Each battery of a helicopter drone hangs beside the frame on two identical mounts. We need 400 of them a year.

Zero is the mount's centre, with x outward and y up. The frame's side plate is at x = -16 and the battery's carrier plate at x = 16. Both are fixed with M3 screws at y = ±18, coming in through the plates. On some mounts a cable horn sits on top, at y = 30, with two M3 screws at x = ±11. All screws lie in one vertical plane.

The pack weighs 2.45 kg and its centre is 54 mm out from zero. When it is set back for trim, one mount carries 79% of it. Landings reach 7 g. The aircraft is used outdoors, from -20 to 40 °C.

At 7 g the busier mount carries 133 N, 70 mm out from the side plate: 9.3 N m. Over the 36 mm between screws that is a pull of 260 N, easy for M3 in 6061. So the alloy can be the cheaper one, and the shape follows the threads.

I mill it from 10 mm flat bar, 32 x 60 mm, so the screws have 3.5 mm of metal on both sides. Threads are 7 mm deep. The holes from the top end 2 mm above the ones from the sides.

Between the screws the metal does little. A pocket 24 x 27 mm takes it out and leaves a 1.5 mm web against shear, with a 4 mm wall behind each plate. Its 4.5 mm corners suit a stout cutter. Every mount gets the top threads, so there is one part to make and stock.

CAD program (CadQuery, mm):

```python
"""Battery mount."""

import cadquery as cq

AFT = (0, 1, 0)
SIDES = (1, -1)
PITCH = {2.5: 0.45, 3: 0.5, 4: 0.7, 5: 0.8}  # ISO metric coarse


def spot(x, y, z, out, x_dir):
    """A workplane whose z axis points out of the work: holes are cut, and screws stand, on such places."""
    return cq.Workplane(cq.Plane(origin=(x, y, z), xDir=x_dir, normal=out))


FRAME_X = 60
PLATE_T = 2
PACK_X = 99
CARRIER_T = 3
PACK_PAD = (250, 16, 2)
CARRIER_BACK = CARRIER_T + PACK_PAD[2]
MOUNT_H = 60
MOUNT_T = 10
MOUNT_WEB = 1.5
MOUNT_PITCH = 36
MOUNT_W = PACK_X - CARRIER_BACK - FRAME_X - PLATE_T
HORN_SCREW_X = (-11, 11)
MOUNT_INNER, MOUNT_OUTER = (
    spot(s * MOUNT_W / 2, 0, 0, (s, 0, 0), AFT).pushPoints([(t * MOUNT_PITCH / 2, 0) for t in SIDES])
    for s in (-1, 1)
)
MOUNT_TOP = spot(0, MOUNT_H / 2, 0, AFT, (1, 0, 0)).pushPoints([(x, 0) for x in HORN_SCREW_X])


def drill(body, places, d, depth):
    return body.cut(places.circle(d / 2).extrude(-depth))


def tap(body, places, d, depth):
    """A blind thread, with its core hole three pitches deeper."""
    body = drill(body, places, d, depth)
    return drill(body, places, d - PITCH[d], depth + 3 * PITCH[d])


pocket = cq.Sketch().rect(MOUNT_W - 8, MOUNT_PITCH - 9).vertices().fillet(4.5)

part = (
    cq.Workplane("XY")
    .box(MOUNT_W, MOUNT_H, MOUNT_T)
    .faces(">Z")
    .workplane()
    .placeSketch(pocket)
    .cutBlind(MOUNT_WEB - MOUNT_T)
)
for places in (MOUNT_INNER, MOUNT_OUTER, MOUNT_TOP):
    part = tap(part, places, 3, 7)

result = part
```
